A control board lies flat in a robot body that has no lid, so drops can fall on it. Give it a small roof.

The board is 90 x 60 mm. Four spacers with M3 threads stand on it at (±40, ±25) from its middle and end 35 mm above it. Leads up to 4 mm thick plug in from above along all but one short side, bend over and leave about 20 mm above the board. Water must not run back along the underside to the plugs. The leads must stay free, and we want to reach the board with one hex key. It carries no load apart from a careless hand. Only one is made.

The roof has to overhang the board and shed its drops outside. It measures 110 x 84 mm, so it stands out 10 mm over the short sides and 12 over the long ones.

All four edges are bent down 8 mm as drip edges, so water falls off there and doesn't creep inwards. They end about 28 mm above the board, and the leads leave below them at 20. A plain channel with two bends would save some 2 g, but it would miss a need: leads plug in along one short side too, and water could creep in under a flat edge there to their plugs. With both short sides bent, the roof fits either way round. The corners are notched 2 mm, as each bend takes up 1.5 mm and must not run into the next; a drop that falls through a notch lands clear of the board.

With no load to carry, 0.76 mm of 5052 sheet is enough: the bent edges stiffen it, and it weighs some 24 g. It is laser-cut, deburred by hand, as a tumbler could bend so thin a sheet, then bent and left bare, as the alloy stands a wetting. Four 3.4 mm holes over the spacers take M3 screws from above.

CAD program (CadQuery, mm):

```python
"""Board cover. Its top is z = 0, and its drip edges point to +z."""

import cadquery as cq

THIN = 0.76
CLEAR = {3: 3.4, 4: 4.5, 5: 5.5, 6: 6.6, 8: 9}
SIDES = (1, -1)
BOARD_HOLES = [(a * 40, b * 25) for a in SIDES for b in SIDES]
HOOD = (110, 84, 8)
HOOD_NOTCH = 2  # keeps the bends apart at the corners


def channel(width, high, t, plane):
    """The section of a bent channel, with inner radius t and outer radius 2 t."""
    x, r = width / 2, 2 * t
    return (
        cq.Workplane(plane)
        .moveTo(-x, high)
        .lineTo(-x, r)
        .tangentArcPoint((-x + r, 0), relative=False)
        .lineTo(x - r, 0)
        .tangentArcPoint((x, r), relative=False)
        .lineTo(x, high)
        .lineTo(x - t, high)
        .lineTo(x - t, r)
        .tangentArcPoint((x - r, t), relative=False)
        .lineTo(-x + r, t)
        .tangentArcPoint((-x + t, r), relative=False)
        .lineTo(-x + t, high)
        .close()
    )


wide, long, high = HOOD
cover = channel(long, high, THIN, "YZ").extrude(wide / 2 - HOOD_NOTCH, both=True)
cover = cover.union(
    channel(wide, high, THIN, "XZ").extrude(long / 2 - HOOD_NOTCH, both=True)
)  # leads plug in along a short side too
cover = (
    cover.copyWorkplane(cq.Workplane("XY", origin=(0, 0, THIN)))
    .pushPoints(BOARD_HOLES)
    .hole(CLEAR[3], THIN)
)

result = cover
```
